Six coils in a potted motor have to be joined in star and fed with three phases. This part makes those connections.

Datum: the motor's near end, on its centre line, at the top of the coils' insulation; x across, y along, z up.

- Coils centred at y = 12, 32, 52, 77, 97 and 117. Each sends up two tinned wires, about 0.7 mm across, at x = −7.4 and 7.9 mm before and after its centre.
- A steel yoke stands at x = −4. The coils end at x = −8.7 and the resin at x = −10.5.
- Phase wires arrive from above, over the last three coils, and are soldered flat onto the part, without holes, at x = −7.4: U at y = 112.5, V at 92.5 and W at 72.5.
- Each phase feeds two coils in series, the second in reverse: U the sixth and first, V the fifth and third, W the fourth and second. It enters the one by the wire before its centre, and leaves the other for the star by the wire before its centre; the wires after their centres are joined.
- Earth tags overhead at z = 8.5; the part comes in beneath them and drops over the wires.
- Resin ends at y = 0 and 132.
- 2.5 A rms, 7.5 A for a second, from a 330 V bus.
- 2,000 a year.

Twelve coil ends and three phases would make a tangle of loose wires, so a circuit board joins them. FR4, 1.6 mm thick, is stiff over this length and has room for several inner layers, so that laminate can part the phases.

The board lies flat on the coils' insulation and fills the strip between the yoke and the coils' outer edge: 4.7 mm wide, from x = −8.7 to −4. That leaves 1.8 mm of resin outside it. It runs from y = 2.5 to 126.5, which puts 1 mm of board beyond each end hole.

Twelve holes of 1.2 mm take the 0.7 mm wires. The spare half millimetre lets the board drop over all twelve at once. The holes keep 0.7 mm from the outer edge and 2.8 mm from the yoke.

The part in build123d (millimetres):

```python
"""Link board."""

from build123d import *

POLE_PITCH = 15
TOOTH_PITCH = POLE_PITCH * 4 / 3  # three teeth span four poles
FIRST_TOOTH = 12
CORE_PITCH = 3 * TOOTH_PITCH + POLE_PITCH / 3  # the second core lies 60 electrical degrees on
CORE_YS = [FIRST_TOOTH + TOOTH_PITCH + i * CORE_PITCH for i in range(2)]
TOOTH_YS = [y + i * TOOTH_PITCH for y in CORE_YS for i in (-1, 0, 1)]
STACK = 8
PAPER = 0.25  # slot insulation
TOOTH_PLAY = 0.2
BORE_W = STACK + 2 * TOOTH_PLAY
EYE_W = BORE_W + 2 * PAPER
BUILD = 4.25  # the layers take 4, and the rest is for their bow
COIL_W = EYE_W + 2 * BUILD
LINK_T = 1.6
LINK_W, LINK_FROM, LINK_TO = (COIL_W - STACK) / 2, 2.5, 126.5
LINK_X = (LINK_W - COIL_W) / 2
LEAD_X, LEAD_Y, LEAD_HOLE = -7.4, 7.9, 1.2  # a coil's two ends rise outside it, at two of its corners
COIL_PADS = [(LEAD_X, y + side * LEAD_Y) for y in TOOTH_YS for side in (-1, 1)]

with BuildPart() as board:
    with BuildSketch():
        with Locations((LINK_X, (LINK_FROM + LINK_TO) / 2)):
            Rectangle(LINK_W, LINK_TO - LINK_FROM)
        with Locations(*COIL_PADS):
            Circle(LEAD_HOLE / 2, mode=Mode.SUBTRACT)
    extrude(amount=LINK_T)

result = board.part
```
